- Five-inch propeller (127 mm) for a racing quadcopter, turning anticlockwise seen from above.
- Target: 8 N of thrust at 20,000 rpm from 0.095 N m, and enough pitch for a flying speed of 28 m/s.
- It sits on a flat boss of 10.6 diameter, on a 5 mm shaft. Measured from the boss, the M5 thread runs from 8 to 16.3, and the last 0.5 is chamfered. A washer 2 thick and a nut 5 high go on top.
- Neighbouring shafts are 159 away, and the craft's body comes within 70 of the axis.
- It hits grass and gates, and is the spare that sells most.
- 600 a year, plus spares.

A cheap, light blade that gets broken often should be moulded. Glass-filled nylon keeps the blades stiff.

Three blades reach just over 63 mm from the axis. Their angle falls towards the tip, so that the pitch is about 100 mm over the outer 25 mm: at 333 turns a second that is 33 m/s, which leaves some slip above the 28 asked for. The section is a cambered aerofoil with a round nose, 2 mm thick on an 18 mm chord at mid-blade. Its trailing edge is about 0.5 mm at the tip, so that the mould fills; that costs a little thrust.

The hub is 13.8 mm across and 8.5 high, under the 8.8 that the nut's thread allows. It has 1° of draft each way from a parting line at 4.3 mm. The 5.1 mm bore slips over the shaft. A 0.6 mm radius blends the blades into the hub.

The model, in FreeCAD:

```python
"""Propeller CCW."""

import math
import FreeCAD as App
import Part
from FreeCAD import Vector

PROP_D, BLADES, HUB_D, HUB_H, HUB_BORE, DRAFT = 127, 3, 13.8, 8.5, 5.1, 1
HUB_PARTING, ROOT_R = 4.3, 0.6
BLADE_SECTIONS = (
    (4, (4.4, 7), (-4.4, 1.7), 2.4),
    (9, (6.1, 7.3), (-5.4, 1.2), 2.2),
    (16, (7.4, 7.6), (-6.7, 0.9), 2),
    (27, (8.2, 7.9), (-8.1, 0.8), 2),
    (39, (8.2, 7.9), (-8.5, 1.3), 2),
    (50, (7.4, 7.8), (-7.7, 2.9), 1.8),
    (58, (6.3, 7.7), (-6.2, 4.2), 1.7),
    (64, (5.2, 7.6), (-4.6, 5.1), 1.6),
)
BLADE_CAMBER, BLADE_CREST = 0.04, 0.25  # camber and thickest place, as shares of the chord
BLADE_EDGE = 0.3  # the trailing edge's share of the thickness; a 12% aerofoil with a land of 0.5 is the thinnest that fills
BLADE_TIP = ((60, 7), (62.8, 2), (63.1, -6))


def camber_point(section, s, hand, lift=0):
    """The point at s of the chord (0 leading, 1 trailing) on a blade's mean line; lift 1 or -1 gives its back or face."""
    radius, (y0, z0), (y1, z1), thick = section
    # an elliptic nose up to the crest, and from there a taper to the trailing edge
    swell = math.sqrt(max(1 - (1 - s / BLADE_CREST) ** 2, 0)) if s < BLADE_CREST else 1 - (1 - BLADE_EDGE) * ((s - BLADE_CREST) / (1 - BLADE_CREST)) ** 4
    z = z0 + (z1 - z0) * s + BLADE_CAMBER * (y0 - y1) * 4 * s * (1 - s)
    return Vector(radius, hand * (y0 + (y1 - y0) * s), z + lift * thick * swell / 2)


CHORD_STEPS = (0, 0.02, 0.09, 0.25, 0.5, 0.75, 1)
hand = 1

round_nose = [(s, -1) for s in CHORD_STEPS[:0:-1]] + [(s, 1) for s in CHORD_STEPS]
sections = []
for section in BLADE_SECTIONS:
    skin = [camber_point(section, s, hand, lift) for s, lift in round_nose]
    curve = Part.BSplineCurve()
    curve.interpolate(Points=skin, Parameters=[lift * math.sqrt(s) for s, lift in round_nose])
    sections.append(Part.Wire([curve.toShape(), Part.LineSegment(skin[-1], skin[0]).toShape()]))
blade = Part.makeLoft(sections, True, False, False, 8)

tip = [Vector(x, hand * y, 0) for x, y in BLADE_TIP]
outside = Part.makePolygon([tip[2], Vector(PROP_D, tip[2].y, 0), Vector(PROP_D, tip[0].y, 0), tip[0]])
tip_face = Part.Face(Part.Wire([Part.Arc(*tip).toShape()] + outside.Edges))
blade = blade.cut(tip_face.extrude(Vector(0, 0, 2 * HUB_H)))

slope = math.tan(math.radians(DRAFT))
hub = Part.makeCone(HUB_D / 2 - slope * HUB_PARTING, HUB_D / 2, HUB_PARTING)
hub = hub.fuse(Part.makeCone(HUB_D / 2, HUB_D / 2 - slope * (HUB_H - HUB_PARTING), HUB_H - HUB_PARTING, Vector(0, 0, HUB_PARTING)))
hub = hub.cut(Part.makeCylinder(HUB_BORE / 2, HUB_H))

prop = hub.fuse([blade.rotated(Vector(0, 0, 0), Vector(0, 0, 1), i * 360 / BLADES) for i in range(BLADES)])
skins = [f for f in prop.Faces if isinstance(f.Surface, Part.BSplineSurface)]
roots = [e for f in skins for e in f.Edges if math.hypot(e.CenterOfMass.x, e.CenterOfMass.y) < HUB_D / 2 + 0.1]
prop = prop.makeFillet(ROOT_R, roots)

result = prop
Part.show(result)
```
